This part closes the rear of a rover's chassis and carries the pivot of its differential bar, which is the datum, x across and z up. The pivot pin has a 20 mm spigot, and eight M4 screws pass through it on a 45 mm circle. Two chassis rails end on the front face at x = ±238, z = 73, with M8 threads, and two lower ties at ±258, 22, with M5. Two buffer brackets stand on the rear face, each on two M8 screws near (±275, 113) and (±300, 118). Either buffer can push up with 3.0 kN, 39 mm behind the face. The body's floor passes over at z = 88 and is 496 mm wide, with the body's walls above it. One a year.

Pivot and buffers have to keep their places relative to each other, so I put both on one plate, milled from 10 mm 7075-T6. Separate buffer posts would pass their load through the profile joints.

The middle stays below the floor at z = 88. Outside the body two wings rise to z = 144, starting 8 mm clear of the floor's edge, and carry the buffer brackets. The lower edge slopes up from the pivot to the ties, since nothing needs metal beneath that line.

A buffer's push bends the wing forward. Where the two 9 mm holes leave 42 of its 60 mm, the stress is 3.0 kN x 44 mm, taken to the plate's middle, / 700 mm³ = 190 MPa. 7075-T6 yields near 500, so 10 mm is enough. The pivot's 20 mm bore centres the pin, and its eight screws come through from the front. The corners have a radius of 6.5 mm.

The part in CadQuery (millimetres):

```python
"""Rear plate, seen from behind: x across and y up from the ground, so that the pivot lies at y = 602; z = 0 is the front face."""

import math
import cadquery as cq

CLEAR = {4: 4.5, 5: 5.5, 8: 9}
ROCKER_X = 386
ROLLER_INNER_R = 22.5
ROLLER_N = 8
SADDLE_T = 20
BAR_Z = 602
BAR_MID_R = 30
BAR_END_R = 15
BAR_PILOT = 20
BUFFER_AT = 305
BUFFER_MEETS = 13
BUFFER_H = 20
BUFFER_BOLT_X = 13
BUFFER_BOLT_Z = 10
RAIL_A = 30  # profile 30, slot 8
POST_A = 20  # profile 20, slot 5
RAIL_X = 238
RAIL_END = 410
FLOOR_Z = 690
RAIL_Z = FLOOR_Z - RAIL_A / 2
BOX_HALF = RAIL_X + POST_A / 2
REAR_PLATE_T = 10
LOWER_RAIL_X = RAIL_X + SADDLE_T / 2 + POST_A / 2
LOWER_RAIL_Z = 624


def bar_edge(x):
    return BAR_MID_R + (BAR_END_R - BAR_MID_R) * x / ROCKER_X


def buffer_place(side):
    """On the rear plate's back, level with a buffer's seat; z stands square to the bar's edge as it meets the buffer."""
    taper = math.degrees(math.asin((BAR_MID_R - BAR_END_R) / ROCKER_X))
    swung = cq.Location((0, RAIL_END + REAR_PLATE_T, BAR_Z), (0, 1, 0), -side * BUFFER_MEETS)
    seat = cq.Location((side * BUFFER_AT, 0, bar_edge(BUFFER_AT)), (0, 1, 0), side * taper)
    return swung * seat * cq.Location((0, 0, BUFFER_H))


def buffer_bolts():
    return [point(buffer_place(side), s * BUFFER_BOLT_X, -REAR_PLATE_T, BUFFER_BOLT_Z) for side in (-1, 1) for s in (-1, 1)]


def point(frame, *p):
    return [round(v, 3) for v in (frame * cq.Location(p)).toTuple()[0]]


# Its wings reach out past the body, and carry the buffers.
root, tip, top = BOX_HALF + 8, BOX_HALF + 68, FLOOR_Z + 56
half = [(root, FLOOR_Z), (root, top), (tip, top), (tip, BAR_Z + 36), (LOWER_RAIL_X + 16, LOWER_RAIL_Z - 12), (30, BAR_Z - 36)]
plate = (
    cq.Workplane("XY")
    .polyline(half + [(-x, z) for x, z in half[::-1]])
    .close()
    .extrude(REAR_PLATE_T)
    .edges("|Z")
    .fillet(6.5)
)
plate = (
    plate.faces(">Z")
    .workplane(origin=(0, BAR_Z, 0))
    .hole(BAR_PILOT)
    .polarArray(ROLLER_INNER_R, 22.5, 360, ROLLER_N)
    .hole(CLEAR[4])
)
plate = (
    plate.faces(">Z")
    .workplane(origin=(0, 0, 0))
    .pushPoints([(s * RAIL_X, RAIL_Z) for s in (-1, 1)] + [(x, z) for x, _, z in buffer_bolts()])
    .hole(CLEAR[8])
    .pushPoints([(s * LOWER_RAIL_X, LOWER_RAIL_Z) for s in (-1, 1)])
    .hole(CLEAR[5])
)

result = plate
```
